Eight network cables are tied to this plate behind a patch panel, so that their weight stays off the jacks. Positions in mm from the middle of its top face: x sideways, y back, z up.
- Two arms at x ±71, each with a web 3.2 thick up to z -2.2. Each has a foot reaching 8.5 either side, top at z -4.5, 2.5 thick, from y -71 to 41.
- On each foot at y 6 stands a key 2 wide and 2.3 high, from 3.2 to 8.5 off the arm's middle.
- Under the foot's edge at y ±21 a tooth 1.4 wide stands out 0.6.
- An equal plate sits beyond each arm, 142 away.
- Cables 5 to 8 across, 6.7 N together; ties up to 4.8 wide.
- Goes on from above without tools; comes off with a screwdriver.
- UL 94 V-0, 0 to 50 °C. 90,000 a year.

Ties need slots, and slots weaken a thin plate, so each one gets a collar. The plate is 139.7 x 82 mm with a 2 mm skin, injection-moulded in ABS V-0. Its twelve slots stand in two rows, so each cable can be tied twice. They are 26 mm long and 5.1 mm wide at their narrowest. Collars 6 mm deep and skirts 8 mm deep, measured from the top face, stiffen the skin.

Runners along both sides rest on the feet and drop between web and key, which ties the arms together. Ribs straddle the key and take cable pull. They are repeated in front of the middle, so the plate fits either way round.

Four spring tabs are cut from the skin itself. Each carries a claw that rides past the foot's edge and bites 0.6 mm under it, with a fork astride the tooth. Levering a tab up frees it.

Guards 9.5 mm deep reach just below the claws, so a loose plate doesn't stand on them. One slide on each side forms the barbs.

CAD program (FreeCAD, mm):

```python
"""Shelf plate. About the middle of its top face."""

import math

import FreeCAD as App
import Part
from FreeCAD import Vector

DEPTH = 154
PLAY = 0.15  # on each side of a fit
BANK = 142
DRAFT = 1
RIM = 1.5
BARB_L = 2.2
ARM_WEB = 3.2
FOOT_W, FOOT_T, FOOT_Z = 17, 2.5, 9.5
KEY_Y = 119
KEY_W = 2
PLATE_W, PLATE_D, PLATE_T, PLATE_Z = 139.7, 82, 2, 14
PLATE_Y = DEPTH - PLATE_D / 2
PLATE_R, PLATE_EDGE_R = 1.5, 0.8
SKIRT_H, COLLAR_H, GUARD_H, PLATE_RIB = 8, 6, 9.5, 1.3  # underside
ROW = 21  # slots and tabs lie this far before and behind the middle
TIE_SLOT, TIE_PITCH, SPLAY_X, SPLAY = (5.2, 26), 13.2, 33.6, 7
BADGE = (65, 12, 0.4)  # shallow field between the rows
TAB_ROOT, TAB_L, TAB_W, TAB_SLIT, TAB_GAP, TAB_SINK = 65.5, 7.5, 6.2, 1.1, 3, 0.6
FORK = (5.5, 1.8)  # the slit in a tab, which straddles the tooth under the edge of an arm's foot
BRIDGE_W, BRIDGE_SLIT = 16.2, (15.5, 2)
RUNNERS = BANK - ARM_WEB - 2 * PLAY  # width over a plate's runners
CLAW_X = BANK / 2 - FOOT_W / 2 - PLAY  # the claws pass the edge of an arm's foot
CLAW_Z = FOOT_Z - FOOT_T - PLAY - PLATE_Z
CLAW_T, CLAW_BITE = 1.3, 0.6


def block(x, y, z, length, width, height, taper=0):
    """Centred on x and y, from z up, or down if the height is negative; a taper narrows its far end."""
    dx, dy, h = length / 2, width / 2, abs(height)
    inset = h * math.tan(math.radians(taper))
    wedge = Part.makeWedge(-dx, 0, -dy, inset - dy, inset - dx, dx, h, dy, dy - inset, dx - inset)
    wedge.rotate(Vector(0, 0, 0), Vector(1, 0, 0), math.copysign(90, height))
    wedge.translate(Vector(x, y, z))
    return wedge


def turned(x, y, turn):
    """A placement in the plane of the plate."""
    return App.Placement(Vector(x, y, 0), App.Rotation(Vector(0, 0, 1), turn))


def placed(shape, placement):
    """A copy of the shape, moved by the placement."""
    moved = shape.copy()
    moved.Placement = placement * shape.Placement
    return moved


def claw():
    """Hangs from a tab and hooks under the edge of an arm's foot; a screwdriver that levers the tab up frees it."""
    prongs = [
        block(CLAW_X, side * (TAB_W + FORK[1]) / 4, -PLATE_T, TAB_L, (TAB_W - FORK[1]) / 2, -SKIRT_H, DRAFT / 2)
        for side in (-1, 1)
    ]
    points = [
        (CLAW_X, -PLATE_T),
        (CLAW_X - CLAW_T - 0.2, -PLATE_T),
        (CLAW_X - CLAW_T, CLAW_Z - BARB_L),
        (CLAW_X - 0.3, CLAW_Z - BARB_L),
        (CLAW_X + PLAY + CLAW_BITE, CLAW_Z - 0.4),
        (CLAW_X + PLAY + CLAW_BITE, CLAW_Z),
        (CLAW_X, CLAW_Z),
    ]
    outline = Part.makePolygon([Vector(x, -TAB_W / 2, z) for x, z in points + points[:1]])
    profile = Part.Face(outline).extrude(Vector(0, TAB_W, 0))
    return [profile.common(prong) for prong in prongs]


def ties():
    """Two rows of six slots for cable ties; the outer ones are splayed."""
    row = [(k * TIE_PITCH / 2, 0) for k in (-3, -1, 1, 3)] + [(side * SPLAY_X, side * SPLAY) for side in (-1, 1)]
    return [turned(x, y, turn) for x, turn in row for y in (-ROW, ROW)]


def tab_blocks(length, width, depth):
    """Four blocks that reach inward from the roots of the tabs."""
    return [
        block(x * (TAB_ROOT - length / 2), row, 0, length, width, -depth)
        for x in (-1, 1) for row in (-ROW, ROW)
    ]


tabs = [turned(0, row, turn) for row in (-ROW, ROW) for turn in (0, 180)]

plate = Part.makeBox(PLATE_W, PLATE_D, PLATE_T, Vector(-PLATE_W / 2, -PLATE_D / 2, -PLATE_T))
uprights = [e for e in plate.Edges if e.BoundBox.ZLength > PLATE_T / 2]
plate = plate.makeFillet(PLATE_R, uprights)
top = max(plate.Faces, key=lambda f: f.CenterOfMass.z)
plate = plate.makeFillet(PLATE_EDGE_R, top.Edges)
plate = plate.cut(block(0, 0, 0, BADGE[0], BADGE[1], -BADGE[2]))

# tie slots, in collars that stiffen the plate
collar = block(
    0, 0, -PLATE_T, TIE_SLOT[0] + 2 * PLATE_RIB, TIE_SLOT[1] + 2 * PLATE_RIB, PLATE_T - COLLAR_H, DRAFT
)
slot = block(0, 0, -COLLAR_H, TIE_SLOT[0], TIE_SLOT[1], COLLAR_H, DRAFT / 2)
plate = plate.fuse([placed(collar, tie) for tie in ties()])
plate = plate.cut([placed(slot, tie) for tie in ties()])

# skirts between the arms
skirts = [
    block(0, y, -PLATE_T, 2 * CLAW_X, width, PLATE_T - SKIRT_H, DRAFT)
    for y, width in ((-(PLATE_D - RIM) / 2, RIM), (0, PLATE_RIB), ((PLATE_D - RIM) / 2, RIM))
]
plate = plate.fuse(skirts)

# a loose plate stands on four guards, clear of its claws
guards = [
    block(
        x * (TAB_ROOT - TAB_L - TAB_GAP - PLATE_RIB / 2), row, -PLATE_T,
        PLATE_RIB, BRIDGE_W - BRIDGE_SLIT[1], PLATE_T - GUARD_H, DRAFT,
    )
    for x in (-1, 1) for row in (-ROW, ROW)
]
plate = plate.fuse(guards)

# runners rest on the arms' feet, and ribs straddle their keys either way round
runner_h = FOOT_Z - PLATE_Z + PLATE_T
gaps = [block(0, row, -PLATE_T, PLATE_W, TAB_W + 2 * TAB_SLIT, runner_h) for row in (-ROW, ROW)]
runners = [
    block(x * (RUNNERS - PLATE_RIB) / 2, 0, -PLATE_T, PLATE_RIB, PLATE_D - 2 * PLATE_R, runner_h).cut(gaps)
    for x in (-1, 1)
]
ribs = [
    block(
        x * (RUNNERS - FOOT_W / 2) / 2,
        key * (KEY_Y - PLATE_Y) + side * (KEY_W + 2 * PLAY + PLATE_RIB) / 2,
        -PLATE_T, FOOT_W / 2, PLATE_RIB, runner_h,
    )
    for x in (-1, 1) for key in (-1, 1) for side in (-1, 1)
]
plate = plate.fuse(runners + ribs)

# four forked spring tabs, each in a bridge between two slits
tab_slits = [
    opening.cut(tongue)
    for opening, tongue in zip(
        tab_blocks(TAB_L + TAB_GAP, TAB_W + 2 * TAB_SLIT, PLATE_T),
        tab_blocks(TAB_L, TAB_W, PLATE_T),
    )
]
bridge_slits = [
    block(
        x * (TAB_ROOT - BRIDGE_SLIT[0] / 2), row + side * BRIDGE_W / 2, 0,
        BRIDGE_SLIT[0], BRIDGE_SLIT[1], -PLATE_T,
    )
    for x in (-1, 1) for row in (-ROW, ROW) for side in (-1, 1)
]
plate = (
    plate.cut(tab_slits)
    .cut(tab_blocks(*FORK, PLATE_T))
    .cut(bridge_slits)
    .cut(tab_blocks(TAB_L, TAB_W, TAB_SINK))
)
hook = claw()
plate = plate.fuse([placed(prong, tab) for tab in tabs for prong in hook])

result = plate.removeSplitter()
Part.show(result)
```
